Between a nitrogen cabinet's roof, 1000 x 500 mm, and the sheet floor of the hood bolted on it lies this seal. Fan and filter in the hood exchange gas with the cabinet through it.

Positions (x, y) are from the middle of the roof's front edge.

- Gap when bolted: 3 mm, set by steel rings, 12 mm in diameter, on 19 studs
- Studs: x ±462 at y 20, 225, 350, 462; x ±150 and ±390 at y 18 and 463; (-425, 110), (-425, 310), (425, 382)
- Filtered gas passes down at x ±361, y 55 to 310; return gas rises at x ±380, y 375 to 445. The two must stay apart
- Between the two, where no stud stands, the foot of the fan chamber's wall presses the hood's floor down, through a seal of its own, at x ±410, y 342.5 to 365.5
- Four bosses, 28 mm in diameter, at x -462, y 82, 128, 175, 275
- A cable grommet, 14 mm in diameter, at (-370, 489)
- Up to 100 Pa against the room
- ISO Class 5 below: nothing may shed into the gas
- The sheets are welded and not quite flat
- 120 a year

Welded sheet is never quite flat, so the seal has to be soft and thick enough to follow it. I use closed-cell EPDM sponge, 4.3 mm thick. The rings stop the joint at 3 mm, so at the studs it is squeezed by 1.3 / 4.3 = 30%, however hard the nuts are tightened.

It is one sheet, 1000 x 500 mm, without joints that could leak. Between the two gas openings it leaves a band 53 mm wide, which keeps the fan from drawing filtered gas straight back.

A cut edge of sponge can shed crumbs. Both gas openings are therefore 6 mm larger on every side than the gas passages, so that the edges lie back between the sheets, out of the stream.

The stud holes are 11.7 mm wide and grip the 12 mm rings, which hold the sheet in place while the hood is lowered. Round the bosses there are 4 mm to spare.

For 120 a year it is cut from the drawing by a CNC knife; a cutting die of this size would not pay, and a laser would leave soot on the edges.

CAD program (build123d, mm):

```python
"""Roof gasket."""

from build123d import *

SHEET = 1.5
GASKET = 4.3
CORNER = 3  # radius of cut corners
SPACER_HOLE = 11.7
WIDTH = 1000
DEPTH = 500
HALF = WIDTH / 2
DUCT_Y = 315
FILTER, FILTER_Y, FILTER_RIM = (762, 305, 69), 187.5, 20
FILTER_ROOM = FILTER[1] + 5  # between the walls that guide it
SUPPLY = (-FILTER[0] / 2 + FILTER_RIM, FILTER[0] / 2 - FILTER_RIM, FILTER_Y - FILTER[1] / 2 + FILTER_RIM, DUCT_Y - 5)
INTAKE, GASKET_SET_BACK = (-380, 380, 375, 445), 6  # the roof gasket's cut edges lie out of the stream
PLENUM_X = 412
PLENUM_FRONT = FILTER_Y - FILTER_ROOM / 2 - SHEET
PLENUM_BACK = 450
PLENUM_STUD_OUT = 13
BAY_X, TAP_Y, PROBE_Y, BLEED_YS = 462, 82, 175, (128, 275)
ROOF_BOSSES = [(-BAY_X, y) for y in (TAP_Y, PROBE_Y, *BLEED_YS)]  # all open into the pod chamber, behind the filter
CABLE_X = -370
CABLE_Y = 489
CABLE_HOLE = 10
HOOD_STUDS = [(side * BAY_X, y) for side in (-1, 1) for y in (20, 225, 350, 462)]
PLENUM_STUDS = [(x, y) for y in (PLENUM_FRONT - PLENUM_STUD_OUT, PLENUM_BACK + PLENUM_STUD_OUT) for x in (-390, -150, 150, 390)]
PLENUM_STUDS += [(side * (PLENUM_X + PLENUM_STUD_OUT), y) for side, y in ((-1, 110), (-1, 310), (1, 382))]  # the fan's housing is stiffer on the right, where one stud does
ROOF_STUDS = HOOD_STUDS + PLENUM_STUDS
BOSS_D = 28
CUT = Mode.SUBTRACT


def outline(*corners):
    """A polygon; a corner (u, v, r) is rounded, or chamfered where r is negative."""
    with BuildSketch(mode=Mode.PRIVATE) as shape:
        points = [corner[:2] for corner in corners]
        turn = sum(a[0] * b[1] - b[0] * a[1] for a, b in zip(points, points[1:] + points[:1]))
        Polygon(*(points if turn > 0 else points[::-1]), align=None)
        for corner in corners:
            if len(corner) == 3:
                (fillet if corner[2] > 0 else chamfer)(shape.vertices().sort_by_distance(corner[:2])[0], abs(corner[2]))
    return shape.sketch


def window(x0, x1, y0, y1, r=CORNER):
    return outline((x0, y0, r), (x1, y0, r), (x1, y1, r), (x0, y1, r))


shape = window(-HALF, HALF, 0, DEPTH)
t = GASKET
stud_hole = SPACER_HOLE
set_back = GASKET_SET_BACK

with BuildPart() as plate:
    with BuildSketch():
        add(shape)
        for x0, x1, y0, y1 in (SUPPLY, INTAKE):
            add(window(x0 - set_back, x1 + set_back, y0 - set_back, y1 + set_back), mode=CUT)
        with Locations(*ROOF_STUDS):
            Circle(stud_hole / 2, mode=CUT)
        with Locations(*ROOF_BOSSES):
            Circle(BOSS_D / 2 + 4, mode=CUT)
        with Locations((CABLE_X, CABLE_Y)):
            Circle((CABLE_HOLE + set_back) / 2, mode=CUT)
    extrude(amount=t)

result = plate.part
```
